- Carries one driven wheel of an 86 kg floor cleaning robot and lets it follow the floor. One design must serve left and right.
- Datum: pivot axis, middle of the arm's width; x toward the wheel's axle, y up.
- Pivot: 12 mm shaft in two flanged plain bushes, 14 mm outside, 11 mm long, one pressed in from each side.
- Axle at x 80, y 0: 16 mm diameter, gripped over 25 mm, with a flat 6 mm below its centre. An 8 mm cap closes on the flat from below with two M5 × 20 screws at x 64 and 96.
- Stop pin, 6 mm, pressed in at x 50, y 0.
- Spring, 23 mm outside, stands over the axle with its foot at y 19.5, round a rubber buffer with an M4 stud.
- Swing: 8.5 degrees up, 13 down.
- Worst load: 422 N up at the wheel, whose middle is 47 mm to one side.
- Wet floors, detergent. 2,000 a year.

The wheel stands beside the arm, so twist governs: 422 × 47 = 20 N m. I mill the arm from 6061-T6 as one 25 mm thick profile, the same from both faces, which makes it fit either side.

The section is least over the axle, 11.5 mm high. If it took the whole twist, the shear would be 20,000 / (0.25 × 25 × 11.5²) = 24 MPa; even doubled at the buffer's hole, that is low for this alloy. The full width also keeps the two bushes apart, where they take the twist as a couple.

The axle's seat is a half round open below, so the motor goes in from underneath with its cable on. The underside lies at y -5.8, and the axle's flat therefore stands 0.2 mm proud: the cap clamps the axle and not the arm. The M5 threads are 13 mm deep for the 12 mm that the screws reach. The top is flat at 19.5 mm for the spring, with an M4 thread for the buffer. Anodising protects it from water and mild detergent.

The part in FreeCAD (millimetres):

```python
"""Swing arm. It lies along x from its pivot, with y up; it serves on both sides."""

import math
import FreeCAD as App
import Part
from FreeCAD import Vector

Y, Z = Vector(0, 1, 0), Vector(0, 0, 1)
ARM_L = 80
ARM_W = 25
ARM_SEAT = 19.5
ARM_STOP = 50
AXLE_D, AXLE_FLAT, AXLE_CAP_PITCH = 16, 6, 32


def rod(at, way, d, length):
    """A cylinder from a point along a direction."""
    return Part.makeCylinder(d / 2, length, Vector(*at), way)


def outline(points):
    """A face through those corners, each rounded by its own third number."""
    arcs = []
    for i, (x, y, r) in enumerate(points):
        corner = Vector(x, y, 0)
        before = Vector(*points[i - 1][:2], 0) - corner
        after = Vector(*points[(i + 1) % len(points)][:2], 0) - corner
        before.normalize()
        after.normalize()
        middle = before + after
        middle.normalize()
        half = before.getAngle(after) / 2
        reach = r / math.tan(half)
        arcs.append(Part.Arc(corner + before * reach,
                             corner + middle * (r / math.sin(half) - r),
                             corner + after * reach).toShape())
    edges = []
    for i, arc in enumerate(arcs):
        following = arcs[(i + 1) % len(arcs)]
        edges += [arc, Part.LineSegment(arc.Vertexes[-1].Point, following.Vertexes[0].Point).toShape()]
    return Part.Face(Part.Wire(edges))


def both(half):
    return (-half, half)


def bore(x, y, d):
    """An upright hole at that (x, y)."""
    return rod((x, y, -ARM_W), Z, d, 2 * ARM_W)


PITCH = {3: 0.5, 4: 0.7, 5: 0.8, 6: 1, 8: 1.25}  # ISO 261, coarse
STOP_PIN_D = 6
ARM_BORE, ARM_BELLY, ARM_END = 14, -AXLE_FLAT + 0.2, ARM_L + 24
ARM_CAP_THREAD = 13


def arm_seat():
    """The axle's seat, open downwards."""
    r = AXLE_D / 2
    left, right = Vector(ARM_L - r, 0, 0), Vector(ARM_L + r, 0, 0)
    down = Vector(0, -AXLE_D, 0)
    arc = Part.Arc(right, Vector(ARM_L, r, 0), left).toShape()
    sides = Part.makePolygon([left, left + down, right + down, right])
    return Part.Face(Part.Wire([arc] + sides.Edges))


def extrude_both(face, amount):
    return face.translated(Z * -amount).extrude(Z * (2 * amount))


arm = extrude_both(outline([(-13, -13, 12), (25, -13, 20), (52, ARM_BELLY, 20), (ARM_END, ARM_BELLY, 2), (ARM_END, ARM_SEAT, 6), (55, ARM_SEAT, 20), (20, 13, 20), (-13, 13, 12)]), ARM_W / 2)
arm = arm.cut(extrude_both(arm_seat(), ARM_W))
arm = arm.cut(bore(0, 0, ARM_BORE))
arm = arm.cut(bore(ARM_STOP, 0, STOP_PIN_D))
for x in both(AXLE_CAP_PITCH / 2):
    arm = arm.cut(rod((ARM_L + x, ARM_BELLY, 0), Y, 5, ARM_CAP_THREAD))
    arm = arm.cut(rod((ARM_L + x, ARM_BELLY, 0), Y, 5 - PITCH[5], ARM_CAP_THREAD + 4))
arm = arm.cut(rod((ARM_L, ARM_SEAT, 0), -Y, 4, ARM_SEAT))

result = arm.removeSplitter()
Part.show(result)
```
